Between a gear case and a pump's crankcase we need the part that closes the case and joins the two. Datum is the crank's axis; the engine's shaft is at (−72, 0) mm, and the gears need that distance kept.

Crankcase side: M5 threads at (±22, ±22), 4 mm dowels at (0, ±30.5), and a 47 mm bearing flush with the face, whose outer ring you must hold in without touching the inner one, 28.6 mm across.

Gear case side: its rim is 10 mm wide inside an outline of radius 68 round the datum and 50 round the engine's shaft, with an ear at (−111, −45.5) for an M8 screw. M5 threads: (0, ±63), (54.6, ±31.5), (−87.4, 42.3), (−117, 0), (−75.9, −44.8). Dowels, 4 mm: (63, 0) and (−108.9, 25.8).

The case holds oil, to be drained at its lowest point, near (0, −58). The teeth push with about 75 N. 40 a year.

The dowels set the gears' distance, so their holes matter more than anything else. Two full holes for each pair would jam as soon as crankcase or gear case strays by a few hundredths. Each pair therefore gets one hole of 4.02 mm and one slot, 4.02 wide and 5 long, that points at the hole. It still stops rotation, and the dowels' distance may be out by almost 0.5 mm.

The outline is laser-cut from 6 mm aluminium. A laser can't hold the dowels' fit, so holes and slots are milled in one set-up, which keeps both pairs true to each other.

The 38 mm bore laps 4.5 mm over the bearing's outer ring and leaves the inner one free. A tapped M6 drain at (14, −53) lies just inside the rim, at the bottom of the oil. The plate is painted on the outside, with the fits masked.

The model, in CadQuery:

```python
"""Gear plate."""

from math import acos, atan2, cos, degrees, radians, sin
import cadquery as cq

BOTH = (-1, 1)
CLEAR = {3: 3.4, 4: 4.5, 5: 5.5, 6: 6.6, 8: 9, 10: 11}
BEARING_RELIEF = (38, 2)
DOWEL_D = 4
CASE_DOWELS = [(0, s * 30.5) for s in BOTH]
DOWEL_SLIP, DOWEL_SLOT_L = DOWEL_D + 0.02, 5  # in the gear plate each pair of dowels has one hole, and one slot that points at it
SIDE_SCREWS = [(sy * 22, sz * 22) for sy in BOTH for sz in BOTH]
PLATE_T = 6
MODULE = 2
PINION_TEETH = 23
GEAR_TEETH = 49
GEAR_CENTRES = MODULE * (PINION_TEETH + GEAR_TEETH) / 2
GEAR_CASE_R = (68, 50)
GEAR_CASE_EAR = (-111, -45.5)
GEAR_CASE_SCREWS = [(63 * cos(radians(a)), 63 * sin(radians(a))) for a in (-90, -30, 30, 90)] + [(45 * cos(radians(a)) - GEAR_CENTRES, 45 * sin(radians(a))) for a in (110, 180, 265)]
GEAR_CASE_DOWELS = [(63, 0), (45 * cos(radians(145)) - GEAR_CENTRES, 45 * sin(radians(145)))]
DOWEL_PAIRS = [(hole, slot, degrees(atan2(hole[1] - slot[1], hole[0] - slot[0]))) for hole, slot in (CASE_DOWELS, GEAR_CASE_DOWELS)]
GEAR_DRAIN_AT = (14, -53)


def two_lobes(first, second, centres):
    """Two circles and their tangents: radius first at the origin, second at centres along x."""
    a = acos((first - second) / abs(centres))
    way = 1 if centres > 0 else -1
    on = lambda x, r, s: (x + way * r * cos(a), s * r * sin(a))
    return (
        cq.Workplane("XY")
        .moveTo(*on(0, first, 1))
        .threePointArc((-way * first, 0), on(0, first, -1))
        .lineTo(*on(centres, second, -1))
        .threePointArc((centres + way * second, 0), on(centres, second, 1))
        .close()
    )


def gear_case(height):
    x, y = GEAR_CASE_EAR
    # turned so that the ear's seam lies inside the lobe, clear of the fillets
    ear = (
        cq.Workplane("XY")
        .center(x, y)
        .circle(13)
        .extrude(height)
        .rotate((x, y, 0), (x, y, 1), degrees(atan2(-y, -GEAR_CENTRES - x)))
    )
    return (
        two_lobes(*GEAR_CASE_R, -GEAR_CENTRES)
        .extrude(height)
        .union(ear)
        .edges("|Z")
        .edges(cq.selectors.BoxSelector((x - 14, y - 14, -1), (x + 14, y + 14, height + 1)))
        .fillet(9)
    )


plate = (
    gear_case(PLATE_T)
    .faces(">Z")
    .workplane(origin=(0, 0, 0))
    .tag("top")
    .hole(BEARING_RELIEF[0])
    .workplaneFromTagged("top")
    .pushPoints(SIDE_SCREWS + GEAR_CASE_SCREWS)
    .hole(CLEAR[5])
    .workplaneFromTagged("top")
    .pushPoints([GEAR_CASE_EAR])
    .hole(CLEAR[8])
    .workplaneFromTagged("top")
    .pushPoints([GEAR_DRAIN_AT])
    .hole(6)
)
for hole, slot, angle in DOWEL_PAIRS:  # the dowels set the gears' centres
    plate = (
        plate.workplaneFromTagged("top")
        .pushPoints([hole])
        .hole(DOWEL_SLIP)
        .workplaneFromTagged("top")
        .pushPoints([slot])
        .slot2D(DOWEL_SLOT_L, DOWEL_SLIP, angle)
        .cutThruAll()
    )

result = plate
```
